A rising plate clamps circuit boards by pushing up the two strips that carry the conveyor belts, through two feet on each strip. Design the foot. Heights are from the belt's top at rest. The strip is 4.76 mm thick, its lower edge lies at −38.9 mm, and at each foot it has two M4 through threads at −34.5 mm, 10 mm apart. With a 1.6 mm board the plate's top face stops at −51.0 mm, and the strip must by then have risen 3.4 mm. Nothing may stand above −30 mm, where parts hang under the board. The plate pushes with 390 N, shared by four feet. 2,400 are used a year, indoors and dry.

The foot's lower end must be at −51.0 − 3.4 = −54.4 mm, and its top at −30 mm at most. That makes it 24.4 mm high. Nothing else about it needs shaping, so it is a sawn piece of 6061 flat bar, 19.05 × 7.94 mm, with two drilled holes.

It lies flat against the strip and laps it by 8.9 mm. The two 4.5 mm holes match the strip's threads, 4.5 mm below the foot's top. M4 × 12 screws pass through the 7.94 mm and leave about 4 mm in the strip, without coming out behind it.

Each foot carries 390 / 4 = 98 N. On its end face of 151 mm² that is 0.65 MPa, which won't mark the aluminium. The screws' grip holds it against sliding in the clearance holes.

CAD program (CadQuery, mm):

```python
"""Clamp leg. z = 0 is the middle of the strip's height, 19.85 under the belt's top at rest; the face at y = 0 lies against the strip."""

import cadquery as cq

HEAVY = 19.05
TUBE = 38.1
BASE_TOP = 700
PASS_LINE = 900
SIDE_TOP = 905
BELT_T = 0.8
FREE_BELOW = 30
BOARD_T, LIFT = 1.6, 33.5  # the lift stalls on the clamped board, short of its cylinder's end
CLAMP_RISE = round(SIDE_TOP - PASS_LINE - BOARD_T, 2)
CYLINDER = (100, 48, 92)
SUPPORT_Z = BASE_TOP + CYLINDER[2] + 14
SUPPORT_T = 9.53
CLEAR = {2.5: 2.9, 3: 3.4, 4: 4.5, 5: 5.5, 6: 6.6, 8: 9, 10: 11, 12: 13.5}

STRIP_Z = PASS_LINE - BELT_T - TUBE / 2
LEG_T = 7.938
LEG_SCREWS = (-5, 5)
LEG_Z = PASS_LINE - FREE_BELOW - 4.5 - STRIP_Z
LEG_BOTTOM = SUPPORT_Z + SUPPORT_T + LIFT - CLAMP_RISE - STRIP_Z
LEG_TOP = PASS_LINE - FREE_BELOW - STRIP_Z

leg = (
    cq.Workplane("XZ")
    .moveTo(0, (LEG_BOTTOM + LEG_TOP) / 2)
    .rect(HEAVY, LEG_TOP - LEG_BOTTOM)
    .pushPoints([(u, LEG_Z) for u in LEG_SCREWS])
    .circle(CLEAR[4] / 2)
    .extrude(-LEG_T)
)

result = leg
```
